A cable conduit leaves the roof of a robot's base through an opening large enough for its made-up end. This part closes the opening and holds the conduit. Measure from the opening's centre.

- Opening: 46 mm across the robot, 38 mm along it, with rounded ends.
- M4 threads in the roof, 11 mm to front and rear and 27 mm to each side.
- The roof's flat ends 21.2 mm behind the centre.
- The conduit's gland has an M25 thread, 11 mm long. Below this part it must also pass a 2 mm bracket and a 4 mm nut.
- The conduit tugs the gland with about 30 N (estimate), 28 mm above this part.
- It comes off for service with a hand key.
- Dry hall. One per robot, 1,000 a year.

The gland's thread leaves 11 − 2 − 4 = 5 mm for this part. A 2 mm sheet uses less than half of that and is stiff enough over so small an opening: the 30 N tug makes a moment of only 0.84 N m.

Flat steel DC01, laser cut and zinc plated, needs no tool. The outline is 42 × 68 mm. Lengthwise it stops at 21 mm, just inside the roof's flat, and still covers the opening by 2 mm at front and rear. Across, it runs on to 34 mm, so that the screws at 27 mm have 4.7 mm of sheet outside their holes.

The gland passes through a 25.4 mm hole in the middle. Four 4.5 mm holes give the M4 screws enough play to find their threads. The corners are rounded to 5 mm.

CAD program (CadQuery, mm):

```python
"""Conduit plate."""

import cadquery as cq

CLEARANCE = {3: 3.4, 4: 4.5, 5: 5.5, 8: 9}  # ISO 273, medium

CONDUIT_PLATE = (42, 68, 2)
FITTING_THREAD = 25

result = (
    cq.Workplane("XY")
    .box(*CONDUIT_PLATE, centered=(True, True, False))
    .edges("|Z")
    .fillet(5)
    .faces(">Z")
    .workplane(origin=(0, 0, 0))
    .hole(FITTING_THREAD + 0.4)
    .rarray(2 * 11, 2 * 27, 2, 2)
    .hole(CLEARANCE[4])
)
```
